- Takes the main shaft's movement to the auxiliary switch, the open/closed flag and the stroke counter of a circuit breaker.
- It sits at the end of the 25 mm main shaft, which has a 5 mm cross hole 5 mm from its end.
- The switch's shaft lies 77 mm forward of the main shaft and 238 mm above it. It carries a lever of 30 mm radius and must turn through the same angle as the main shaft.
- A flat link, 3 mm thick, joins the two. It runs just outside the main shaft's end, on a 10 mm pin.
- With the breaker open the crank points forward and 5° up. Closing turns it 50° downward in about 50 ms.
- On the inboard side, the heads of other pins begin 14.2 mm from the shaft's end.
- Only the switch, flag and counter load it; 10,000 operations, indoors.
- 1,500 a year.

Equal angles at both shafts call for a parallelogram, so the pin sits at 30 mm radius like that of the switch lever. Over the 50° swing the link then stays within 27° of square to the crank, and pushes well at both ends.

The link runs beside the crank, so no fork is needed and a flat plate will do. It is cut by laser from 10 mm C45, which at 1,500 a year needs no tool of its own. The bore and the eye are then reamed.

A 5 mm spring pin through hub and shaft carries the torque. The 10 mm thickness leaves 2.5 mm of steel on each side of its hole, and ends 4.2 mm short of the pin heads inboard. The hole runs square to the arm, so it can be drilled from the hub's open flank. The hub is 40 mm across, 7.5 mm of wall round the shaft; the eye has 6 mm round its pin.

The model, in build123d:

```python
"""Signal crank."""

from math import acos, cos, degrees, radians, sin
from build123d import *

def polar(centre, radius, angle):
    return centre[0] + radius * cos(radians(angle)), centre[1] + radius * sin(radians(angle))


THROUGH = 800
SHAFT_D = 25
PIN_D = 10
EYE_R = 11
HUB_R = 20
BLADE_T = 10
FORK_GAP = 10.5
FORGE_DRAFT = 5
SMALL_PIN = 5
SIGNAL_CRANK = (30, 5)


def level(z):
    return Plane.XY.offset(z)


def prism(face, plane, length, mode=Mode.ADD):
    extrude(plane * face, amount=length, dir=plane.z_dir, mode=mode)


def rounds(plane, spots, diameter, length, mode=Mode.ADD):
    """Cylinders that stand on a plane; a negative length goes behind it."""
    with BuildSketch(plane) as sketch:
        with Locations(*spots):
            Circle(diameter / 2)
    extrude(sketch.sketch, amount=length, dir=plane.z_dir, mode=mode)


def holes(plane, spots, diameter, depth=None):
    """Holes from a plane along its normal, or right through."""
    rounds(plane if depth else plane.offset(-THROUGH), spots, diameter, depth or 2 * THROUGH, Mode.SUBTRACT)


def disc(diameter, z0, z1, mode=Mode.ADD):
    rounds(level(z0), [(0, 0)], diameter, z1 - z0, mode)


def bore(diameter, z0=-THROUGH, z1=THROUGH):
    disc(diameter, z0, z1, Mode.SUBTRACT)


def block(xs, ys, zs, mode=Mode.ADD):
    with Locations((sum(xs) / 2, sum(ys) / 2, sum(zs) / 2)):
        Box(*(abs(b - a) for a, b in (xs, ys, zs)), mode=mode)


def about(middle, width):
    return middle - width / 2, middle + width / 2


def cross_hole(diameter, z=0, angle=90):
    with Locations(Pos(0, 0, z) * Rot(0, 0, angle) * Rot(0, 90, 0)):
        Cylinder(diameter / 2, THROUGH, mode=Mode.SUBTRACT)


def arm_face(hub_r, length, eye_r):
    """A hub at the origin and an eye along x, joined by their tangents."""
    lean = degrees(acos((hub_r - eye_r) / length))
    hub, eye = (0, 0), (length, 0)
    with BuildSketch() as sketch:
        with BuildLine():
            ThreePointArc(polar(hub, hub_r, lean), (-hub_r, 0), polar(hub, hub_r, -lean))
            Line(polar(hub, hub_r, -lean), polar(eye, eye_r, -lean))
            ThreePointArc(polar(eye, eye_r, -lean), (length + eye_r, 0), polar(eye, eye_r, lean))
            Line(polar(eye, eye_r, lean), polar(hub, hub_r, lean))
        make_face()
    return sketch.face()


def crank_forging(radius, hub_r, width):
    with BuildPart() as part:
        extrude(arm_face(hub_r, radius, EYE_R), amount=width / 2, both=True, taper=FORGE_DRAFT)
    return part.part


radius = SIGNAL_CRANK[0]
width = BLADE_T
pin_d = SMALL_PIN
eye_d = PIN_D
hub_r = HUB_R
shaft_d = SHAFT_D
fork_root = None

with BuildPart() as part:
    if fork_root:
        add(crank_forging(radius, hub_r, width))
        block((fork_root, 2 * radius), about(0, 2 * hub_r), about(0, FORK_GAP), Mode.SUBTRACT)
    else:
        prism(arm_face(hub_r, radius, EYE_R + (eye_d - PIN_D) / 2), level(-width / 2), width)
    bore(shaft_d)
    holes(level(0), [(radius, 0)], eye_d)
    if pin_d:
        cross_hole(pin_d)

result = part.part
```
